- A fixed reference point inside a robot's head, from which a fitter can measure.
- Sits on the inner face of an aluminium plate, 18 mm thick, in a plain 10 mm through hole with a 0.4 mm lead-in. The hole's centre is the datum.
- A cross wall's lower edge runs 15 mm above the centre; the stud must stay clear of it.
- The outer face of the plate must stay free of anything that projects.
- Load: only the touch of a gauge. It must not work loose or corrode in a dry, dusty hall.
- Needed: 40 a year.

Nothing pulls on this stud, so a press fit is enough and no screw is needed. The shank is 10.04 mm in a 10 mm hole. It is 12 mm long and ends 6 mm inside the outer face. Its last millimetre tapers to start it straight.

I turn it from 303 stainless bar, which cuts easily and keeps a bare measuring face without plating. The head is 24 mm across and 4 mm high: its underside seats on the plate and sets the height, and its rim passes the wall with 3 mm to spare. The face has a recess of 12 mm, 1.5 mm deep, which leaves a flat ring to measure from. A 1 mm chamfer protects the ring's outer edge from knocks.

CAD program (build123d, mm):

```python
"""Datum stud."""

from build123d import *

EDGE = 1
SMALL_EDGE = 0.5
STUD_PRESS = 0.04
STUD_D = 24
STUD_H = 4
STUD_SHANK = 10
STUD_L = 12
STUD_RECESS = (12, 1.5)


def on_face(origin, normal, points):
    """Places on a face; the points lie along the two other axes, in the order x, y, z."""
    across = [axis for axis in (Vector(1, 0, 0), Vector(0, 1, 0), Vector(0, 0, 1)) if not axis.dot(Vector(normal))]
    return [Plane(Vector(normal).normalized() * origin + across[0] * u + across[1] * v, z_dir=normal).location for u, v in points]


def top(z, points):
    return on_face(z, (0, 0, 1), points)


def rounded(corners):
    """A polygon through corners (x, y) or (x, y, radius)."""
    with BuildSketch() as shape:
        Polygon(*[corner[:2] for corner in corners], align=None)
        for x, y, radius in (corner for corner in corners if len(corner) == 3):
            fillet(shape.vertices().sort_by_distance((x, y, 0))[0], radius)
    return shape.sketch


def turned(corners):
    """A solid of revolution about z, from its half section (r, z)."""
    with BuildPart() as body:
        revolve(Plane.XZ * rounded(corners), Axis.Z)
    return body.part


def drilled(places, d, depth=None):
    with Locations(*places):
        Hole(d / 2, depth)


r, shank = STUD_D / 2, (STUD_SHANK + STUD_PRESS) / 2
with BuildPart() as stud:
    add(turned([(0, -STUD_L), (shank - SMALL_EDGE, -STUD_L), (shank, 1 - STUD_L), (shank, 0), (r, 0), (r, STUD_H - EDGE), (r - EDGE, STUD_H), (0, STUD_H)]))
    drilled(top(STUD_H, [(0, 0)]), *STUD_RECESS)

result = stud.part
```
